We need one small hub that fixes flat levers to 12 mm rods in a snow blower. It is used three times in each machine, so 9,000 a year.

Measure along the rod from the face of the plate that the rod turns in. In every place the rod has a 4 mm cross hole at 22 mm, for a pin 20 mm long.

- Once it carries the gear-shift fork, a 5 mm plate at 10.5 to 15.5 mm. A second plate stands at 31 mm, and the hub has to turn between the two. The fork is pushed with up to 217 N, 126 mm from the rod's axis.
- Twice it carries a 4 mm lever of the control interlock, at 26.5 to 30.5 mm, with light loads.

The lever must sit square and not work loose. Expect damp, salt and frost.

A plain sleeve suits all three places. It is S235, 20 mm outside and 30 mm long, welded to its lever and then zinc plated. Mild steel welds without trouble, and the long bore keeps the lever square on the rod.

Its length comes from the tightest place: between plates 31 mm apart it has 0.5 mm free at each end. The bore is 12.2 mm, so it slips along the rod during assembly.

The 4 mm cross hole is 21.5 mm from one end, in line with the rod's hole once the hub stands 0.5 mm off the plate. There it lies between the two lever positions, 4.5 mm clear of the fork and 2.5 mm clear of the interlock levers. The 20 mm pin ends flush with the outside.

The fork's load is the worst: 217 N × 0.126 m = 27 N·m, or about 2.3 kN on each end of the pin at the rod's surface. A 4 mm spring pin bears roughly twice that.

CAD program (FreeCAD, mm):

```python
"""Fork hub."""

import FreeCAD as App
import Part
from FreeCAD import Vector

PLATE = 3
SMALL_PIN = 4
DISC_X = 117
FRICTION_R = 65
DISC_GAP = 3
HEX_X = DISC_X - DISC_GAP - FRICTION_R
SHIFT_D = 12
FORK_HUB_L = 30
CROSS_XS = (33, 67)


def pinned(outer, inner, length, *pins, d):
    """A shaft or sleeve along z, with cross holes along x."""
    part = Part.makeCylinder(outer / 2, length).cut(Part.makeCylinder(inner / 2, length))
    for z in pins:
        pin = Part.makeCylinder(d / 2, 2 * outer, Vector(-outer, 0, z), Vector(1, 0, 0))
        part = part.cut(pin)
    return part


FORK_PIN_X = HEX_X + 9
FORK_HUB_X = CROSS_XS[0] + PLATE + 0.5

result = pinned(20, SHIFT_D + 0.2, FORK_HUB_L, FORK_PIN_X - FORK_HUB_X, d=SMALL_PIN)
Part.show(result)
```
